On a small gantry, an endless toothed belt pulls a carriage along. This piece ties the belt to the carriage; 200 a year.
- Datum: an M3 threaded hole, 5.5 mm deep, in the carriage's upright rear face; y out of that face, z up.
- The belt is GT2, 6 mm wide and about 1 mm thick on average. It runs level along the face, its middle at z -9.5, with its teeth away from the carriage.
- The belt's other run passes behind, with its near face at y 13 and at the same height.
- The carriage's face offers 11 mm along the belt, 4.5 mm on one side of the hole and 6.5 mm on the other, and runs from z -13 to z 3.
- The belt pulls with 28 N, 42 N at peak, in both directions, and must not slip.
- It has to be fitted with the belt in place. Dry, indoor air.

The belt can't be cut or threaded through, so the clamp has to close on it from inside the loop. It is a plate 9 x 16.5 x 4 mm with a 0.8 mm step along its lower part. The upper part bears on the carriage, and the step squeezes the 1 mm belt into 0.8 mm. The step is 7 mm high for the 6 mm belt and open below, so the plate slips over from above.

The screw sits 9.5 mm above the belt's middle. A driver therefore passes over the other run, and the belt stays whole.

That offset costs grip. The plate tips on the face's upper edge, 3 mm above the screw and 12.5 mm above the belt's middle, so the belt gets 24 % of the screw's force. At a friction of 0.3 on both faces, 42 N need 70 N of squeeze, or 290 N in the screw, which is little for an M3.

It is milled from aluminium in two set-ups and anodised black.

CAD program (build123d, mm):

```python
"""Belt clamp. Origin where its screw meets the carriage's rear face."""

from build123d import *

CLEAR = {2.5: 2.9, 3: 3.4, 4: 4.5, 5: 5.5}
X_BELT_Z = 160.5
BELT_GRIP = 0.8
CLAMP_X = (3, 12)
CLAMP_SCREW_Z = 170
CUT = Mode.SUBTRACT
UP = (0, 0, 1)
RIGHT = (1, 0, 0)
BACK = (0, 1, 0)
CENTRE = [(0, 0)]


def across(axis, at):
    """The sketch plane across an axis. Its coordinates are (y, z) for X, (x, z) for Y and (x, y) for Z."""
    return {"X": Plane.YZ.offset(at), "Y": Plane.XZ.offset(-at), "Z": Plane.XY.offset(at)}[axis]


def outline(*corners):
    """A polygon; a third number rounds that corner."""
    if sum(a[0] * b[1] - b[0] * a[1] for a, b in zip(corners, corners[1:] + corners[:1])) < 0:
        corners = corners[::-1]
    with BuildSketch() as s:
        Polygon(*[c[:2] for c in corners], align=None)
        for c in corners:
            if c[2:] and c[2]:
                fillet(s.vertices().sort_by_distance((c[0], c[1], 0))[0], c[2])
    return s.sketch


def discs(points, d):
    with BuildSketch() as s:
        with Locations(*points):
            Circle(d / 2)
    return s.sketch


def prism(sketch, axis, start, end, mode=Mode.ADD):
    way = Vector({"X": RIGHT, "Y": BACK, "Z": UP}[axis])
    extrude(across(axis, min(start, end)) * sketch, abs(end - start), dir=way, mode=mode)


def holes(points, d, axis, start, end):
    prism(discs(points, d), axis, start, end, CUT)


w, belt = (CLAMP_X[1] - CLAMP_X[0]) / 2, X_BELT_Z - CLAMP_SCREW_Z
with BuildPart() as p:
    prism(outline((0, 3.5), (4, 3.5), (4, belt - 3.5), (BELT_GRIP, belt - 3.5), (BELT_GRIP, belt + 3.5), (0, belt + 3.5)), "X", -w, w)
    holes(CENTRE, CLEAR[3], "Y", 0, 4)

result = p.part
```
